A welding robot finds the zero of its base axis with a sprung feeler, which comes down from the turning column and seeks the deepest point of a fixed mark. This part carries that mark. Take the top face of the iron pedestal as datum: the mark stands 102 mm from the base axis and comes up through a 9 mm hole in a reducer flange 26 mm thick. At rest the feeler's tip is 52 mm above the datum and the column's underside 54 mm; below the datum, 25 mm of solid iron is free for holding the part. It carries only the feeler's light push, but must not wear or shift over years of zeroing. 400 are needed a year.

The mark has to reach close under the feeler without touching anything that turns, and its position must last. I use 8 mm hardened, ground shafting: it leaves 0.5 mm all round in the flange's hole, and its outside needs no more work.

The pin is 70 mm long. Pressed 19 mm into a reamed hole 0.03 mm under size, it stands 51 mm proud, 1 mm below the resting feeler and 3 mm below the column. The press fit needs no screw, for which the flange's hole has no room.

The mark is a 118° cone, 5 mm across, in the upper end. A cone has a single deepest point, so the feeler's travel shows when it is centred. It is cut on the pin's axis in the collet that holds the pin for facing, so turning the pin while pressing it in doesn't move the zero. Both ends are chamfered, and the lower chamfer starts the press.

The model, in CadQuery:

```python
"""Zeroing pin, upright on its own axis. z = 0 is its lower end, 19 mm below the pedestal's top face."""

import math
import cadquery as cq

LEAD_IN = 0.5
TWIST_DRILL_POINT = 118
NOTCH_D = 5
NOTCH_DEPTH = 0.3
ZERO_PIN_D = 8
ZERO_PIN_LENGTH = 70

pin = (
    cq.Workplane("XY")
    .circle(ZERO_PIN_D / 2)
    .extrude(ZERO_PIN_LENGTH)
    .faces("<Z or >Z")
    .edges()
    .chamfer(LEAD_IN)
)

# zeroing notch
r = NOTCH_D / 2
point = r / math.tan(math.radians(TWIST_DRILL_POINT / 2))
notch = (
    cq.Workplane("XZ", origin=(0, 0, ZERO_PIN_LENGTH))
    .polyline([(0, 1), (0, -NOTCH_DEPTH - point), (r, -NOTCH_DEPTH), (r, 1)])
    .close()
    .revolve(360, (0, 0, 0), (0, 1, 0))
)

result = pin.cut(notch)
```
